Cables enter a robot's deck under a round cover. This ring lifts the cover off the deck and keeps rain away from the hole.

Datum: the deck's surface and the cover's axis.
- Deck: flat metal, cable hole of 32 diameter; M4 threads at x ±44, y 12, in nuts pressed in from below, so that the deck's surface has holes of 5.4 diameter there. A 3 mm plate lies on the deck from radius 54 outward.
- Cover: rests at height 19; outside radius 52, inside radius 47, with bosses of 15 diameter round the same two screws.
- Foam rings, 3 thick and to be squeezed to 2, seal above and below.
- The cover must be centred before its screws go in.
- Load: the screws' clamping, about 500 N each, and 50 N knocks from above.
- Standing water, sun. Yearly need: 60.

Two foam seals have to be squeezed by the same amount however hard the screws are pulled. So the ring itself is only 15 mm tall, from 2 to 17 mm above the deck, and two 9 mm pillars round the screws run the full 19 mm. They land on deck and cover and stop the squeeze at 2 mm. At 500 N a pillar's upper end carries 500 / 47.7 = 10 MPa. Its lower end stands round a 5.4 mm hole and carries 500 / 40.7 = 12 MPa. PA12 yields near 45 MPa when cool, but at roughly half that on a deck hot from the sun, so it bears this if the screws are not overtightened. Pillars of 7 mm would carry 500 / 15.6 = 32 MPa at the lower end; they would creep and the screws slacken. The designer of the foam rings is asked for holes of 9.4 mm round the pillars, which leave 1.2 mm of foam outside each pillar and 2.8 mm inside.

The ring's outside radius is 51.5 mm, 0.5 mm inside the cover's edge, so it makes no ledge for rain, and 2.5 mm from the plate on the deck. That overhang is too small for drips to fall clear: water runs down over both foam rings, which have to keep it out. Bosses of 15 mm widen it at the screws and give the foam a land there.

A 2 mm thick lip rises 2 mm into the cover with 0.3 mm of play and centres it. The lip is interrupted at the cover's bosses.

With pillars, lip and bosses at different heights, it is powder-printed and painted.

The model, in FreeCAD:

```python
"""Dome foot. Drawn from the deck up; a gasket lies under it and another on it."""

import FreeCAD as App
import Part
from FreeCAD import Vector

DECK_Z = 400
GASKET_GAP = 2
CLEAR = {3: 3.4, 4: 4.5, 5: 5.5, 6: 6.6, 8: 9, 12: 12.2}  # clearance holes
DOME_R = 52
DOME_Z = 419
DOME_WALL = 5
DOME_SCREWS = [(44, 12), (-44, 12)]
DOME_BOSS = 15
DOME_PIP = 9
FOOT_R = DOME_R - 0.5
FOOT_PILOT = 2


def circles(z, places, d, height):
    return [Part.makeCylinder(d / 2, height, Vector(x, y, z)) for x, y in places]


def dome_section(z, outer_r, inner_r, height):
    """A ring that widens round the dome's two screws."""
    base = Vector(0, 0, z)
    bore = Part.makeCylinder(inner_r, height, base)
    bore = bore.cut(circles(z, DOME_SCREWS, DOME_BOSS, height))
    return Part.makeCylinder(outer_r, height, base).cut(bore)


h, pilot_r = DOME_Z - DECK_Z, DOME_R - DOME_WALL - 0.3
foot = dome_section(GASKET_GAP, FOOT_R, pilot_r - FOOT_PILOT, h - 2 * GASKET_GAP)

# pilot for the dome
pilot_z, pilot_h = h - GASKET_GAP, GASKET_GAP + FOOT_PILOT
pilot = Part.makeCylinder(pilot_r, pilot_h, Vector(0, 0, pilot_z))
pilot = pilot.cut(Part.makeCylinder(pilot_r - FOOT_PILOT, pilot_h, Vector(0, 0, pilot_z)))
pilot = pilot.cut(circles(pilot_z, DOME_SCREWS, DOME_BOSS + 2, pilot_h))

pips = circles(0, DOME_SCREWS, DOME_PIP, h)  # hard stops for the gaskets
foot = foot.multiFuse([pilot] + pips)
foot = foot.cut(circles(-1, DOME_SCREWS, CLEAR[4], h + 2))

result = foot.removeSplitter()
Part.show(result)
```
